- Holds the removable side of a sheet-metal sensor housing at its distance from the fixed side, and takes its screw.
- Fixed side: 2 mm steel, welded.
- Removable side: 2 mm steel with a 5.5 mm hole, held by an M5 × 10 button-head screw. It is opened for service.
- Distance between the two inner faces: 156 mm.
- Room: the nearest wall is 13.9 mm from the axis.
- Load: the screw's tension, and bumps on the housing.
- Dry, indoors, on a truck that shakes.
- 400 a year, four in each housing.

This is a plain distance piece, so it is sawn from round S235 bar to 156 mm and needs no turning. S235 welds readily to the thin fixed side.

A 12 mm bar leaves 3.9 mm of wall round the thread's 4.2 mm core. Its end gives the lid a seat well outside the 5.5 mm hole, and it stays 7.9 mm from the nearest wall.

Only one end is tapped, since the other is welded. The M5 thread is 14 mm deep. The screw reaches 10 − 2 = 8 mm into it, so it clamps the lid before it can bottom. The core hole runs 2.4 mm deeper for the tap's lead.

CAD program (FreeCAD, mm):

```python
"""Head spacer."""

import FreeCAD as App
import Part
from FreeCAD import Vector

PITCH = {3: 0.5, 4: 0.7, 5: 0.8, 6: 1, 8: 1.25, 10: 1.5, 12: 1.75, 16: 2}
SKIN = 2  # thickness of the housing's sides
HEAD_HALF = 80
SPACER_D = 12


def hung_cylinder(r, h):
    """A cylinder down from z = 0."""
    return Part.makeCylinder(r, h, Vector(0, 0, -h))


def blind_tap(d, depth):
    """A tapped hole down from z = 0, and its core hole, three pitches deeper."""
    hole = hung_cylinder(d / 2, depth)
    core = hung_cylinder(round(d - PITCH[d] + 0.01, 1) / 2, depth + 3 * PITCH[d])
    return hole.fuse(core).removeSplitter()


SPACER_L, SPACER_TAP = 2 * (HEAD_HALF - SKIN), 14

spacer = hung_cylinder(SPACER_D / 2, SPACER_L)
spacer = spacer.cut(blind_tap(5, SPACER_TAP))

result = spacer
Part.show(result)
```
